A survey boat's battery goes in through a hatch near the bow, and then slides aft to its place. This part carries and guides it. X = 0 is the rear face of the fore bulkhead, in mm.

- Battery: 138 long, 160 wide, 135 high, with all edges rounded to 4 mm, 5.2 kg. It is lowered with its middle at X 82, and ends up against the main bulkhead.
- The main bulkhead's front face is at X 374.5. Both bulkheads are 2.5 mm ABS and can be bonded to.
- A cross-bearer 200 wide supports the part from below, at X 223.5 to 226.
- Two straps, 25 wide, at Y ±60, loop round battery and part, and pass through the main bulkhead.
- Assume 5 g when the boat is dropped on a slipway: 255 N.
- Damp air, some bilge water. 200 a year.

The battery must slide 222 mm without wandering, so the part is a shallow tray with side lips. The lips are 340 long and 162 apart inside, which leaves 1 mm of play on each side.

It is laser cut from 1.5 mm aluminium 5052, which bends well at the 2 mm inside radius. Four bends make it: the two lips, and a flange 110 wide at each end. Each flange offers 22 x 110 = 2,420 mm² to the glue. Even if one took the whole 255 N, the shear would be 0.11 MPa.

Three windows of 90 x 110 save weight and let water through. The floor stays whole between them over the bearer, close to the battery's front edge.

Two slots of 4 x 27 lie directly ahead of the battery's front face, so the straps pull down tight against it.

The part in build123d (millimetres):

```python
"""Battery tray.

x = 0 is where the rear bend starts, at X 371 in the brief; z = 0 is the floor's underside.
The two bulkheads' X below are the boat's own: the brief's X plus 140.5.
"""

import math
from build123d import *

UP = Vector(0, 0, 1)
SIDES = PORT, STARBOARD = -1, 1
BOND = 0.1  # glue line
BULKHEAD_T = 2.5
FORE_BULKHEAD_X = 138
MAIN_BULKHEAD_X = 515
BATTERY = (138, 160, 135)
TRAY_T = 1.5
TRAY_R = 2
TRAY_PLAY = 1
TRAY_LIP = 12
TRAY_FLANGE = 22
TRAY_FLANGE_W = 110
TRAY_WINDOW = (90, 110)
TRAY_FLAT = MAIN_BULKHEAD_X - FORE_BULKHEAD_X - BULKHEAD_T - BOND - 2 * (TRAY_R + TRAY_T)
TRAY_W, TRAY_LIP_L = BATTERY[1] + 2 * (TRAY_PLAY - TRAY_R), 340
STRAP_Y = 60
STRAP_SLOT = (4, 27)


def rounded(corners, grow=0):
    """The face inside corners (u, v) or (u, v, radius), listed anticlockwise, grown all round by grow."""
    points = [Vector(*corner[:2]) for corner in corners]
    ways = [(b - a).normalized() for a, b in zip(points, points[1:] + points[:1])]
    runs = []
    for k, (point, corner) in enumerate(zip(points, corners)):
        before, after = ways[k - 1], ways[k]
        turn = math.atan2(before.cross(after).Z, before.dot(after))
        point += (before + after).cross(UP).normalized() * grow / math.cos(turn / 2)
        radius = max(corner[2] + grow * math.copysign(1, turn), 0) if len(corner) > 2 else 0
        leg = radius * abs(math.tan(turn / 2))
        runs.append((point - before * leg, before, point + after * leg))
    edges = []
    for (start, way, end), (onward, *_) in zip(runs, runs[1:] + runs[:1]):
        if (end - start).length > 1e-6:
            edges.append(Edge.make_tangent_arc(start, way, end))
        if (onward - end).length > 1e-6:
            edges.append(Edge.make_line(end, onward))
    return Face(Wire(edges))


def symmetric(half):
    """The corners of an outline from those of its half at positive v, listed toward smaller u."""
    return [(u, -v, *rest) for u, v, *rest in half[::-1]] + list(half)


def bend(width, angle, radius, thickness):
    """A bend in sheet that lies on z = 0 and folds up from x = 0 on."""
    edge = Plane.YZ * Pos(0, thickness / 2) * Face.make_rect(width, thickness)
    return Solid.revolve(edge, angle, Axis((0, 0, radius + thickness), (0, -1, 0)))


def past_bend(angle, radius, thickness):
    """Where the sheet goes on after that bend."""
    return Pos(0, 0, radius + thickness) * Rot(0, -angle, 0) * Pos(0, 0, -radius - thickness)


def tray_floor():
    """The tray's floor, between its four bends; the rear one starts at x = 0."""
    spare, battery_front = (TRAY_FLAT - TRAY_LIP_L) / 2, TRAY_R - BATTERY[0]
    half = [(0, TRAY_FLANGE_W / 2), (-4, TRAY_FLANGE_W / 2, 2), (-spare + 4, TRAY_W / 2, 2), (spare - 4 - TRAY_FLAT, TRAY_W / 2, 2),
            (4 - TRAY_FLAT, TRAY_FLANGE_W / 2, 2), (-TRAY_FLAT, TRAY_FLANGE_W / 2)]
    with BuildSketch() as floor:
        add(rounded(symmetric(half)))
        with Locations((TRAY_R - BATTERY[0] / 2, 0), (-210, 0), (-312, 0)):
            RectangleRounded(*TRAY_WINDOW, 12, mode=Mode.SUBTRACT)
        with Locations([(battery_front - STRAP_SLOT[0] / 2, side * STRAP_Y) for side in SIDES]):
            Rectangle(*STRAP_SLOT, mode=Mode.SUBTRACT)
    return floor.face()


def tab(length, width, radius):
    """A flange that starts at x = 0."""
    return rounded(symmetric([(length, width / 2, radius), (0, width / 2)]))


TRAY_BENDS = [(Pos(), TRAY_FLANGE_W, TRAY_FLANGE), (Pos(-TRAY_FLAT, 0) * Rot(0, 0, 180), TRAY_FLANGE_W, TRAY_FLANGE),
              *((Pos(-TRAY_FLAT / 2, side * TRAY_W / 2) * Rot(0, 0, side * 90), TRAY_LIP_L, TRAY_LIP) for side in SIDES)]

with BuildPart() as tray:
    extrude(tray_floor(), amount=TRAY_T, dir=UP)
    for root, width, leg in TRAY_BENDS:
        add(root * bend(width, 90, TRAY_R, TRAY_T))
        extrude(root * past_bend(90, TRAY_R, TRAY_T) * tab(leg, width, 5), amount=TRAY_T)

result = tray.part
```
